A servo in the glider's middle has to move the elevator at its tail, and this part links the two. Zero is the hole in the servo's arm, with x to the left, y aft and z up.

- The arm is 1.4 mm thick, its hole 1.05 mm wide and upright. The part must hook in without a fastener.
- The elevator's clevis holds the other end. Its pin lies across the aircraft at about x -11, y 397, z -31. It takes an M1 x 0.25 thread, 6 mm of it, ending 13 mm short of the pin.
- Between them a nylon tube of 1.4 mm bore runs from y 37 to 351. It is straight toward x 0, y 310, z -29, then swings to the right.

The part is pushed through the tube from the servo's end at assembly. It moves 3.5 mm each way against 1.2 N; a jam gives 13 N. 30,000 a year.

It must slide through a bent tube and come out with its shape, which calls for spring wire: 301 stainless, 1 mm thick, with 0.2 mm free all round in the bore.

The path needs two bends, one to leave the straight run and one to line up with the clevis. Both have a radius of 120 mm. Pressed straight in the tube, the wire sees 190,000 x 0.5 / 120 = 790 MPa and springs back; a tight bend would stay deformed or jam.

The tube also keeps the wire from buckling. Free over 310 mm it would fail at 0.96 N. The longest run outside it, from the tube to the clevis's pin, is 46 mm and would bear about 43 N if straight, well over the jam load.

At the servo a Z-bend passes the arm. Its two corners have 2 mm radii and leave about 1.2 mm straight, close to the arm's thickness. The 4.5 mm tail keeps it from slipping out. The far end has 8 mm of thread, 2 mm more than the clevis takes, for trimming.

The model, in CadQuery:

```python
"""Elevator rod. Zero is the hole in the servo's arm, but here x runs aft, y to the aircraft's right and z up."""

import math
import cadquery as cq

TAILPLANE = [(0, 647, 750, 23, 7), (33, 655, 750, 23, 6.6), (86, 670, 750, 23, 5.8), (110, 679, 749, 23, 5.4), (127, 690, 746, 23, 4.8),
             (139, 702, 740, 23, 4.2), (145, 712, 733, 23, 3.6), (147.5, 719, 727, 23, 3.2)]
TAIL_FOIL = (0, 0, 730)  # 2 degrees under the wing: with the elevator neutral it glides at about 11 m/s, a lift coefficient of 0.55
EDGE = 3.1  # thickness of the trailing edges: thinner ones do not fill with beads
ELEVATOR_Y, ELEVATOR_HORN_X, ELEVATOR_TAPE = 730, -14, 125
TAPE_W = 12
TAPE_SINK = 0.3
HORN_BACK = 11
HORN_LEAD = 9
HORN_HOLES = (7, 10, 13)
CLEVIS_L = 19
ROD_D = 1
ROD_GRIP = 6
ROD_R, Z_BEND, Z_TAIL = 2, 2.7, 4.5
ROD_SWEEP = 120  # radius of a tail rod's curves: even pushed straight in its guide, it stays at 800 MPa and springs back
TAIL_ARM = 6
TAIL_SERVO_AT = (8.8, 335, 42)
ROD_CORNER = (-3, 645, 13)  # a tail rod's first curve
ROD_AIM, ROD_LEAD = (-3, 682, 12), 33  # where its clevis points, and how far its second curve lies from the horn


def tan(degrees):
    return math.tan(math.radians(degrees))


def between(rows, at):
    """The row at that place, on curves through the given rows that never overshoot them."""
    rates = [[(v - u) / (b[0] - a[0]) for u, v in zip(a, b)] for a, b in zip(rows, rows[1:])]
    slopes = [rates[0], *([2 * p * q / (p + q) if p * q > 0 else 0 for p, q in zip(a, b)] for a, b in zip(rates, rates[1:])), rates[-1]]
    k = min(max(sum(r[0] <= at for r in rows) - 1, 0), len(rows) - 2)
    h = rows[k + 1][0] - rows[k][0]
    t = (at - rows[k][0]) / h
    return [(1 + 2 * t) * (1 - t) ** 2 * a + t * (1 - t) ** 2 * h * p + t * t * (3 - 2 * t) * b + t * t * (t - 1) * h * q
            for a, b, p, q in zip(rows[k], rows[k + 1], slopes[k], slopes[k + 1])]


def on_foil(row, section, u, way):
    """A point of the upper (way 1) or lower (-1) face, at the fraction u of the chord."""
    (x, front, rear, z, thick), (camber, incidence, pivot) = row, section
    y = front + u * (rear - front)
    half = 5 * (thick - 0.3 * EDGE) * (0.2969 * u ** 0.5 - 0.126 * u - 0.3516 * u ** 2 + 0.2843 * u ** 3 - 0.1036 * u ** 4) + u * EDGE / 2
    bow = 42 * camber * thick * u * (1 - u) ** 1.4
    return cq.Vector(x, y, z + bow + way * half - (y - pivot) * tan(incidence))


def underside(rows, section, x, y):
    row = between(rows, abs(x))
    return cq.Vector(x, y, on_foil(row, section, (y - row[1]) / (row[2] - row[1]), -1).z)


def bent(corners, radii):
    """A line through the corners, rounded by one radius for each."""
    edges, start = [], corners[0]
    for before, corner, after, radius in zip(corners, corners[1:], corners[2:], radii):
        back, ahead = (before - corner).normalized(), (after - corner).normalized()
        half = back.getAngle(ahead) / 2
        reach = radius / math.tan(half)
        first, last = corner + back * reach, corner + ahead * reach
        middle = corner + (back + ahead).normalized() * (radius / math.sin(half) - radius)
        edges += [cq.Edge.makeLine(start, first), cq.Edge.makeThreePointArc(first, middle, last)]
        start = last
    edges.append(cq.Edge.makeLine(start, corners[-1]))
    return cq.Wire.assembleEdges(edges)


def hinge_frame(start, end, aft, station):
    """x along the hinge, y aft along the taped face, z toward the V-groove; the origin is at the horn."""
    normal = (end - start).cross(aft).normalized()
    return cq.Plane(start + (end - start) * station + normal * TAPE_SINK, end - start, normal)


def elevator_frame():
    ahead, hinge, behind = (underside(TAILPLANE, TAIL_FOIL, ELEVATOR_TAPE, ELEVATOR_Y + k * TAPE_W / 2) for k in (-1, 0, 1))
    return hinge_frame(hinge - cq.Vector(2 * ELEVATOR_TAPE, 0, 0), hinge, behind - ahead, 0.5 + ELEVATOR_HORN_X / ELEVATOR_TAPE / 2)


def horn_frame(frame):
    """Where a horn bears on its surface: on the taped face."""
    return cq.Plane(frame.toWorldCoords((0, HORN_BACK, 0)), frame.xDir * -1, frame.zDir * -1)


HORN = horn_frame(elevator_frame())
HORN_PIN = HORN.toWorldCoords((0, -HORN_LEAD, HORN_HOLES[1]))
UP = cq.Vector(0, 0, 1)
ARM_PIN = cq.Vector(-TAIL_SERVO_AT[0], *TAIL_SERVO_AT[1:]) + cq.Vector(TAIL_ARM, 0, 0)
ROD_START = ARM_PIN + UP * Z_BEND


def clevis_frame():
    """z along the pin, x the way the rod comes."""
    pin, way = HORN.xDir, HORN_PIN - cq.Vector(*ROD_AIM)
    return cq.Plane(HORN_PIN, way - pin * way.dot(pin), pin)


def rod_line():
    """The corners of a pushrod, from the tail of its Z-bend to its end in the clevis."""
    clevis = clevis_frame()
    run = [cq.Vector(*ROD_CORNER), clevis.toWorldCoords((-ROD_LEAD, 0, 0)), clevis.toWorldCoords((ROD_GRIP - CLEVIS_L, 0, 0))]
    way = run[0] - ROD_START
    under = ARM_PIN - UP * Z_BEND
    return [under - (way - UP * way.dot(UP)).normalized() * Z_TAIL, under, ROD_START, *run]


def rod_corners():
    """In the rod's own frame: the Z-bend passes the origin along z."""
    line = rod_line()
    frame = cq.Plane(ARM_PIN, line[1] - line[0], UP)
    return [frame.toLocalCoords(p) for p in line]


corners = rod_corners()
diameter = ROD_D
radius = [ROD_R, ROD_R, ROD_SWEEP, ROD_SWEEP]

path = cq.Workplane(obj=bent(corners, radius))
result = cq.Workplane("YZ", origin=corners[0].toTuple()).circle(diameter / 2).sweep(path)
```
